A loose converter, 40 mm square and 0.5 kg, needs a place on the right wall of a control cabinet, just inside the door. Its cable, up to 16 mm thick, has to be guided to the rear.

The wall carries one M6 weld stud, 16 long, with a 7.5 flange at its root. Take the stud's axis as datum. The rear face of the cabinet's front rim is 27 in front of it and reaches 18.5 in from the wall. Other gear begins 38 behind it, except where the cable runs. The part must come off with a single nut, because the main plate is drawn out past it, and it must not swing round on the stud. The cabinet is damp at times when open.

One nut would let a bracket swing, so the rim serves as the stop. The wall flange reaches 25 in front of the stud, 2 short of the rim. If the load tips the shelf, its lower front corner meets the rim after about 6 degrees.

It is laser cut from 1.9 sheet in 304 and folded twice: a wall flange 50 x 40 and a tab at the rear. The shelf is 60 x 60, which leaves 44 beside the stud's end for the converter. With 5 N about 38 from the wall, the bend sees some 6 MPa.

The stud hole is 8, so that the flange lies flat over the stud's 7.5 root. The tab stands 30 high with an 18.5 hole for the cable, its edge about two thicknesses clear of the bend. A relief behind the flange and 0.5 between tab and wall keep the two folds apart.

The model, in build123d:

```python
"""Shelf. Its flange at x = 0 is bolted to the wall, close behind the rim, which keeps it from turning.

y runs rearward from the front edge and z up from the underside; the stud's axis is at y = 25, z = 21.
"""

from build123d import *

SHEET = 1.52
HEAVY_SHEET = 1.9  # the shelf's thickness
SHELF_W, SHELF_D, SHELF_H = 60, 60, 30
SHELF_HOLE, SHELF_HOLE_AT = 18.5, (-43.5, 17)
SHELF_FLANGE_L, SHELF_FLANGE_H, SHELF_FLANGE_R = 50, 40, 5
SHELF_STUD_AT = (SHELF_FLANGE_L / 2, 21)  # from the front edge and the underside
SHELF_STUD_HOLE = 8  # clears the flange of an M6 weld stud, ISO 13918 PT
SHELF_RELIEF, SHELF_GAP = (5, 2), 0.5  # behind the flange, and between tab and wall


def folded(midline, thickness=SHEET):
    """Section of a sheet that is folded along the corners of its midline."""
    with BuildSketch() as section:
        with BuildLine():
            FilletPolyline(*midline, radius=1.5 * thickness)
        trace(line_width=thickness)
    return section.sketch


mid = HEAVY_SHEET / 2
with BuildPart() as shelf:
    with BuildSketch(Plane.YZ.offset(-SHELF_W)):
        add(folded([(SHELF_FLANGE_L, mid), (SHELF_D - mid, mid), (SHELF_D - mid, SHELF_H)], HEAVY_SHEET))
    extrude(amount=SHELF_W - SHELF_GAP, dir=(1, 0, 0))
    with BuildSketch(Plane.XZ):
        add(folded([(-SHELF_W, mid), (-mid, mid), (-mid, SHELF_FLANGE_H)], HEAVY_SHEET))
    extrude(amount=SHELF_FLANGE_L, dir=(0, 1, 0))
    fillet(shelf.edges().filter_by(Axis.X).group_by(Axis.Z)[-1], SHELF_FLANGE_R)
    with Locations((0, SHELF_FLANGE_L, 0)):
        Box(*SHELF_RELIEF, HEAVY_SHEET, align=(Align.MAX, Align.MIN, Align.MIN), mode=Mode.SUBTRACT)
    with BuildSketch(Plane.XZ.offset(-SHELF_D)):
        with Locations(SHELF_HOLE_AT):
            Circle(SHELF_HOLE / 2)
    extrude(amount=HEAVY_SHEET, mode=Mode.SUBTRACT)
    with BuildSketch(Plane.YZ):
        with Locations(SHELF_STUD_AT):
            Circle(SHELF_STUD_HOLE / 2)
    extrude(amount=-HEAVY_SHEET, mode=Mode.SUBTRACT)

result = shelf.part
```
